Design the replaceable blade of a one-hand ratchet cutter for plastic pipe; 100,000 a year, kept in wet toolboxes. Datum: pivot axis, blade shut, x and y in its plane.

- Pivot: 6.88 mm shank, between faces 2.7 mm apart; side play 0.1 to 0.3 mm.
- Cradle floor, which the edge must pass by 1 mm: (16.6, −14.7), (27.9, −19.4), (33.7, −31.2), (34.1, −37).
- Opening: 77.5° clockwise, then a stop on a fixed face along the ray at −12°, 10 to 30 mm out. A 42 mm pipe must then pass between the edge and a hook nose of 2.5 mm radius centred at (25.3, −59.5).
- Shutting: 3° anticlockwise past shut, the heel of the blade meets the underside of the same bridge at (14.0, −6.9); no sharp edge may land there.
- Drive: a feed pawl with an edge 2.28 mm thick, and a holding pawl with a beak of 1.1 mm radius, near radius 44. Each squeeze turns the blade 8.5°; 14 squeezes at most.
- Return spring: pulls on a 3.03 mm pressed stud at radius 31, angle 124°.

Edge load is 1.9 kN; a tooth takes 1.9 kN.

The blade has to stay sharp and survive damp, so it is stainless 420, blanked from annealed strip, hardened to 53 HRC and ground to 2.5 mm. That leaves 0.2 mm of side play.

The edge is two straight runs meeting in a blunt point. Opened, this point leaves a 43.1 mm mouth. Bevels 14 and 11.4 mm wide keep the wedge slim, and the honed edge is 28° included.

Twelve teeth at 7° use 8.5° squeezes with 1.5° to spare, and close the blade in 11. Their flanks are radial, to face the pawls' push. The roots have a 1.4 mm radius: it takes the 1.1 mm beak, and suits blanking at over half the strip's thickness. After the last tooth a plain land lets the holding pawl idle.

A straight flat in the throat meets the stop over a long face. The stud's 3.0 mm hole gives a light press fit.

The model, in FreeCAD:

```python
"""Blade."""

from math import cos, radians, sin, tan

import FreeCAD as App
import Part
from FreeCAD import Vector


def polar(r, angle):
    return r * cos(radians(angle)), r * sin(radians(angle))


PIVOT_HOLE = 7
STUD_HOLE = 3
BLADE_OPEN = -77.5
BRIDGE_TOP = -12  # degrees about the pivot; the bridge ties the cheeks, and stops the open blade on its throat and the shut one on its heel
BLADE_T = 2.5
PEAK_R, ROOT_R, CREST, ROOT_FILLET = 47.6, 43.7, 0.7, 1.4  # both pawls bear in the round roots
TEETH, PITCH, LAST_FLANK, ROOT_LAND = 12, 7, 52.1, 2.7  # degrees; the flanks are radial
LAND_R, LAND = 46.5, (40.3, 46.3)  # the holding pawl idles here on the last squeeze
BLADE_BACK = [(-31.7, 35.8, 1), (-29.8, 10, 20), (0.3, -38.8, 45), (22, -54.3, 35)]
TIP, POINT, HEEL = (44.8, -51.4), (29.9, -18.9), (8.9, -4.3)  # the V of the edge
HEEL_R, HEEL_BLUNT = 1.5, 6.5  # the bevel ends short of the heel, which meets the bridge
THROAT = [(11.3, 3, 8), (*polar(12, BRIDGE_TOP - BLADE_OPEN), 2), (*polar(33.5, BRIDGE_TOP - BLADE_OPEN), 2), (22, 24, 2),
          (25.5, 27.3, 8)]  # room for the pipe and the bridge
BEVEL_WIDE, HEEL_BEVEL_WIDE = 14, 11.4
EDGE_WIDE, EDGE_HALF = 0.8, 0.2  # the honed edge, 28 degrees included
STUD = polar(31, 124)  # with the blade open it stands clear of the cheeks, where the spring is unhooked


def plan(corners):
    """A closed outline from its corners, each rounded by its own radius."""
    points = [Vector(x, y, 0) for x, y, _ in corners]
    rounds = []
    for i, (_, _, r) in enumerate(corners):
        corner = points[i]
        back = (points[i - 1] - corner).normalize()
        ahead = (points[(i + 1) % len(points)] - corner).normalize()
        half = back.getAngle(ahead) / 2
        start = corner + back * (r / tan(half))
        middle = corner + (back + ahead).normalize() * (r / sin(half) - r)
        end = corner + ahead * (r / tan(half))
        rounds.append((start, middle, end, r))
    edges = []
    for i, (start, middle, end, r) in enumerate(rounds):
        edges.append(Part.LineSegment(rounds[i - 1][2], start).toShape())
        if r:
            edges.append(Part.Arc(start, middle, end).toShape())
    return Part.Face(Part.Wire(edges))


def blade_corners():
    corners = [(*polar(LAND_R, angle), 1) for angle in LAND]
    for flank in (LAST_FLANK + i * PITCH for i in range(TEETH)):
        corners += [(*polar(ROOT_R, flank - ROOT_LAND), 1), (*polar(ROOT_R, flank), ROOT_FILLET), (*polar(PEAK_R, flank), CREST)]
    return [*corners, *BLADE_BACK, (*TIP, 0), (*POINT, 0), (*HEEL, HEEL_R), *THROAT]


def bevels():
    """Each bevel's edge, drawn on to where it runs out, and its width."""
    tip, point, heel = (Vector(*p, 0) for p in (TIP, POINT, HEEL))
    heel = heel + (point - heel).normalize() * HEEL_BLUNT
    return [(tip + (tip - point) * 0.3, point + (point - tip) * 0.2, BEVEL_WIDE), (point + (point - heel) * 0.25, heel, HEEL_BEVEL_WIDE)]


blade = plan(blade_corners()).translated(Vector(0, 0, -BLADE_T / 2)).extrude(Vector(0, 0, BLADE_T))

for start, end, wide in bevels():
    along = end - start
    across = Vector(-along.y, along.x, 0).normalize()
    profile = [
        (0, 0), (EDGE_WIDE, EDGE_HALF), (wide, BLADE_T / 2), (wide, BLADE_T), (-1, BLADE_T),
        (-1, -BLADE_T), (wide, -BLADE_T), (wide, -BLADE_T / 2), (EDGE_WIDE, -EDGE_HALF), (0, 0),
    ]
    outline = Part.makePolygon([start + across * x + Vector(0, 0, z) for x, z in profile])
    blade = blade.cut(Part.Face(outline).extrude(along))

blade = blade.cut(Part.makeCylinder(PIVOT_HOLE / 2, 2 * BLADE_T, Vector(0, 0, -BLADE_T)))
blade = blade.cut(Part.makeCylinder(STUD_HOLE / 2, 2 * BLADE_T, Vector(*STUD, -BLADE_T)))

result = blade
Part.show(result)
```
